Two of these form the hinge of a skate buckle, one on each side, which makes 200,000 a year. Measured outward from the buckle's middle, a zinc arm runs from 6.5 to 12.2 mm with a 3 mm hole through it, and a steel lug from 12.6 to 14.1 mm with a 4.3 mm hole; the arm must swing 195 degrees against the lug without being pinched, and the zinc must not be the bearing. The hole's inner end opens into a recess 5.4 mm across, and a strap runs past at 5.8 mm, so nothing may reach that far in; the worst sideways load is 400 N, when the open lever is shoved, and the joint lives in rain and grit.

Steel should turn in steel, so the rivet is fixed in the arm and turns in the lug. It is cold headed from C10C wire and zinc plated.

The journal is 4.15 mm thick, 0.15 mm under the lug's hole, and 2.25 mm long: 0.4 mm of gap, 1.5 mm of lug and 0.35 mm of play under the 5 mm head. Its shoulder stops against the arm, so setting the tail can't close that play.

A 3.05 mm knurl, 4 mm long, grips the 3 mm hole, and a 2.9 mm tail leads it in. The tail's end is hollow and rolls out to 4.3 mm, finishing 6.05 mm from the middle, clear of the strap.

Shear is 400 / 7.07 = 57 MPa. With all the play on one side the load acts 1.5 mm from the arm, and the shank alone would see 400 x 1.5 / 2.65 = 226 MPa in bending. The seated shoulder shares that, but it should be tested.

The model, in FreeCAD:

```python
"""Rivet. A shoulder rivet as set: the journal turns in the lug, the knurl is tight in the arm, and the rolled tail keeps it there.

The origin is on the axis, under the head, 14.45 mm from the buckle's middle; z points outward."""

import math

import FreeCAD as App
import Part
from FreeCAD import Vector

ARM_Y = 12.2
SHANK_HOLE = 3
CLINCH_Y = 6.5
T = 1.5
LUG_Y = 12.6
LUG_HOLE = 4.3
HEAD_D, HEAD_H, HEAD_DOME, CLINCH_D, CLINCH_H = 5, 1, 0.3, 4.3, 0.45
JOURNAL_D, END_PLAY = LUG_HOLE - 0.15, 0.35
KNURL_D, KNURL_L, TAIL_D, BORE_D, BORE_DEEP = SHANK_HOLE + 0.05, 4, SHANK_HOLE - 0.1, 2, 0.8
HEAD_Y = LUG_Y + T + END_PLAY
JOURNAL_L, GRIP = HEAD_Y - ARM_Y, HEAD_Y - CLINCH_Y


def rivet_shank():
    """r, z from under the head to the tail: the journal, its shoulder, the knurl and its lead-in."""
    knurl_end = -JOURNAL_L - KNURL_L
    return [(HEAD_D / 2, 0), (JOURNAL_D / 2, 0), (JOURNAL_D / 2, -JOURNAL_L), (KNURL_D / 2, -JOURNAL_L), (KNURL_D / 2, knurl_end), (TAIL_D / 2, knurl_end - 0.3)]


def edges_at(shape, z):
    """The edges of shape that lie at height z."""
    return [e for e in shape.Edges if e.Vertexes and all(abs(v.Z - z) < 1e-5 for v in e.Vertexes)]


# the dome is a sphere centred on the axis
dome_r = ((HEAD_D / 2) ** 2 + HEAD_DOME**2) / (2 * HEAD_DOME)
dome_a = math.asin(HEAD_D / 2 / dome_r) / 2
dome_mid = (dome_r * math.sin(dome_a), HEAD_H - dome_r * (1 - math.cos(dome_a)))

profile = [(0, HEAD_H), (0, BORE_DEEP - GRIP), (BORE_D / 2, BORE_DEEP - GRIP - 0.3), (BORE_D / 2, -GRIP - CLINCH_H),
           (CLINCH_D / 2, -GRIP - CLINCH_H), (CLINCH_D / 2, -GRIP), (TAIL_D / 2, -GRIP), *rivet_shank()[::-1],
           (HEAD_D / 2, HEAD_H - HEAD_DOME)]
points = [Vector(r, 0, z) for r, z in profile]
dome = Part.Arc(points[-1], Vector(dome_mid[0], 0, dome_mid[1]), points[0]).toShape()
outline = Part.Wire(Part.makePolygon(points).Edges + [dome])

rivet = Part.Face(outline).revolve(Vector(0, 0, 0), Vector(0, 0, 1), 360)
rivet = rivet.makeFillet(0.4, edges_at(rivet, -GRIP - CLINCH_H))
rivet = rivet.makeFillet(0.3, edges_at(rivet, HEAD_H - HEAD_DOME))

result = rivet
Part.show(result)
```
